Between its two wheels, the lower run of a robot's rubber track needs backing, or a stone pushes it up. Taking the ground midway between the wheels as datum, the track's inner face is 8 mm up, the 156 mm wheels' axles are 215 mm fore and aft, and two 12 mm posts stand 80 mm fore and aft, 56 mm up. Along the posts there is 14.5 mm from their shoulders to the side of the track's guide lugs, and a 1 mm retaining clip must fit in too, in a groove that starts 12 mm from the shoulder. The worst steady load is the whole 26 kg robot on one edge at mid-span, 255 N, with grit and water always present. Fifty a year.

Rubber slides along this part whenever the track is pushed up, so it should be slippery, tough and indifferent to grit. HDPE is all three, and a router cuts the whole outline from 12 mm sheet. That thickness leaves 2.5 mm beside the lugs, with room for the clip. But the clip's groove starts just where a 12.0 mm skid ends, and sheet may come 0.4 mm over, which would cover it. So a 20 mm spot face round each hole, on the clip's side, leaves 11.8 mm of any sheet that is thicker, and a thinner one clears the groove anyway. The router cuts it in the same set-up, with its depth set from the bed, on which the shoulders' side lies.

The lower edge lies at 8.5 mm, half a millimetre off the track, so it touches only under load. It is 232 mm long, and its ends turn up through a 30 mm radius to let the track run in without catching.

Two ears rise to the posts, with 12.1 mm holes. Between them the strip is 22 mm deep: 255 N over 160 mm gives 10.2 N m, and 10,200 / (12 x 22² / 6) = 10.5 MPa, which HDPE bears for a short time.

CAD program (build123d, mm):

```python
"""Skid."""

import math
from collections import namedtuple
from build123d import *

WHEEL_D = 156
CARCASS = 5
TREAD = 3
AXLE_Z = WHEEL_D / 2 + CARCASS + TREAD
POST_Y = 80
POST_Z = 30
POST_D = 12
SKID_L, SKID_T, SKID_Z = 236, 12, 8.5
SPOT_D, SPOT_LEFT = 20, 11.8  # under each clip; what is left is measured from the shoulders' side, as the sheet may be over size
PITCH = {3: 0.5, 4: 0.7, 5: 0.8, 8: 1.25}
LEAD_IN = 0.5
REAM = 0.25
DOWN = (0, 0, -1)


def tight_face(circles):
    """The face inside a line drawn tight, anticlockwise, round circles (x, y, r); a negative r is a hollow, 0 a corner."""
    runs = []
    for (x0, y0, r0), (x1, y1, r1) in zip(circles, circles[1:] + circles[:1]):
        span = Vector(x1 - x0, y1 - y0)
        along = span.normalized().rotate(Axis.Z, math.degrees(math.asin((r1 - r0) / -span.length)))
        out = Vector(along.Y, -along.X)
        runs.append((Vector(x0, y0) + out * r0, Vector(x1, y1) + out * r1, along))
    edges = []
    for (start, end, along), (following, _, _) in zip(runs, runs[1:] + runs[:1]):
        edges.append(Edge.make_line(start, end))
        if (following - end).length > 1e-6:
            edges.append(Edge.make_tangent_arc(end, along, following))
    return Face(Wire(edges))


def corner_circles(corners):
    """Corners (x, y) or (x, y, radius) as the circles that round them."""
    circles = []
    for before, corner, after in zip(corners[-1:] + corners[:-1], corners, corners[1:] + corners[:1]):
        at, r = Vector(*corner[:2]), corner[2] if len(corner) > 2 else 0
        a, b = (Vector(*before[:2]) - at).normalized(), (Vector(*after[:2]) - at).normalized()
        centre = at + (a + b).normalized() * (r / math.sin(math.radians(a.get_angle(b)) / 2)) if r else at
        circles.append((centre.X, centre.Y, math.copysign(r, b.cross(a).Z)))
    return circles


def outline(corners):
    """A polygon with rounded corners."""
    area = sum(a[0] * b[1] - b[0] * a[1] for a, b in zip(corners, corners[1:] + corners[:1]))
    return tight_face(corner_circles(corners if area > 0 else corners[::-1]))


def section(profile):
    """The half section (r, z) of a turned piece; a third number chamfers that corner."""
    points = []
    for before, corner, after in zip(profile[-1:] + profile[:-1], profile, profile[1:] + profile[:1]):
        at = Vector(corner[0], 0, corner[1])
        points += [at + (Vector(p[0], 0, p[1]) - at).normalized() * corner[2] for p in (before, after)] if len(corner) > 2 else [at]
    return Face(Wire.make_polygon(points))


Bore = namedtuple("Bore", "kind at along d depth sink", defaults=[0])


def plain(at, along, d, depth):
    return Bore("plain", at, along, d, depth)


def seat(at, along):
    """The place of a screw or tool that enters at a point, going along."""
    return Location(Plane(origin=at, z_dir=-Vector(along)))


def drill(holes):
    """Cuts a list of holes in the piece that is being built."""
    cutters = []
    for hole in holes:
        r = hole.d / 2
        profile = [(0, 0), (hole.sink / 2, 0), (r, r - hole.sink / 2)] if hole.sink else [(0, 0), (r, 0)]
        profile.append((r, -hole.depth))
        if hole.kind in ("blind", "dowel"):
            core, floor = (r - PITCH[hole.d] / 2, hole.depth + 2 * PITCH[hole.d]) if hole.kind == "blind" else (r - REAM / 2, hole.depth + LEAD_IN)
            profile += [(core, -hole.depth), (core, -floor), (0, -floor - 0.6 * core)]
        else:
            profile.append((0, -hole.depth))
        cutters.append(seat(hole.at, hole.along) * Solid.revolve(section(profile), 360, Axis.Z))
    add(cutters, mode=Mode.SUBTRACT)


POSTS = [(u * POST_Y, AXLE_Z + v * POST_Z) for v in (-1, 1) for u in (-1, 1)]
SKID_HOLES = [hole for at in POSTS[:2] for hole in (plain((*at, SKID_T), DOWN, POST_D + 0.1, SKID_T), plain((*at, SKID_T), DOWN, SPOT_D, SKID_T - SPOT_LEFT))]

half = [(SKID_L / 2 - 24, SKID_Z, 30), (SKID_L / 2, SKID_Z + 10, 5), (POST_Y + 12, AXLE_Z - POST_Z + 14, 10), (POST_Y - 14, AXLE_Z - POST_Z + 14, 10), (POST_Y - 28, SKID_Z + 22, 10)]
with BuildPart() as skid:
    extrude(outline(half + [(-u, v, r) for u, v, r in half[::-1]]), SKID_T)
    drill(SKID_HOLES)

result = skid.part
```
